On a 15 mm ball screw with four deep grooves, the thread ends where a 12 mm journal begins, and what remains there as a shoulder is only the ends of four narrow crests, about 28 mm² in all. This part must give a pair of angular contact bearings a square, full seat 4.5 mm above that point; their inner rings measure about 17 mm across, and a fixed bore of 23 mm surrounds it. A locknut clamps the stack, and a crash adds 2.6 kN. It turns at 500 rpm, and 200 are made a year.

The difficulty is the lower face, which stands on four small patches. The crash alone puts 2600 / 28, about 93 MPa, on them, and the locknut's clamping comes on top. A soft ring could dent there and let the bearings lose their clamp, so the collar is stainless 420, turned and then hardened.

It is 16 mm across. With its edges broken by 0.2 mm it still covers the 15 mm crests completely, stays within the inner ring, and runs 3.5 mm clear of the fixed bore. The inner edges are broken by only 0.15 mm, since a larger chamfer would take away contact at the crests' roots.

The bore is ground to 12.03 mm, a slip fit on the journal. Both end faces are ground parallel, because any error between them would tilt the bearings.

CAD program (OpenSCAD, mm):

```openscad
// Screw collar. The shoulder of the fixed bearings. It stands on the ends of the screw's four crests, 28 mm2 in all.

$fn = 96;

BASE_T = 10;
COLUMN_L = 915;
COLUMN_TOP = BASE_T + COLUMN_L;
LEAD = 20;
SCREW_TURNS = 45;
SCREW_Z = 23;  // where the grooves begin
GROOVES_END = SCREW_Z + SCREW_TURNS * LEAD;
JOURNAL_D = 12;
FIXED = [12, 28, 8];
TOP_T = 19;
TOP_Z = COLUMN_TOP + TOP_T;
FIXED_SUNK = 0.5;
FIXED_DEPTH = FIXED_SUNK + 2 * FIXED[2];
SCREW_COLLAR_BORE = JOURNAL_D + 0.03;
SCREW_COLLAR_H = TOP_Z - FIXED_DEPTH - GROOVES_END;
SPACER_D = 16;

// Revolves points [r, z] about z.
module turn(profile) {
    rotate_extrude() polygon(profile);
}

// A turned ring with chamfered edges.
module bush(bore, outside, z0, z1, inner = 0.3, outer = 0.2) {
    r = bore / 2;
    big = outside / 2;
    turn([
        [r, z0 + inner], [r + inner, z0],
        [big - outer, z0], [big, z0 + outer],
        [big, z1 - outer], [big - outer, z1],
        [r + inner, z1], [r, z1 - inner]
    ]);
}

bush(SCREW_COLLAR_BORE, SPACER_D, 0, SCREW_COLLAR_H, 0.15, 0.2);
```
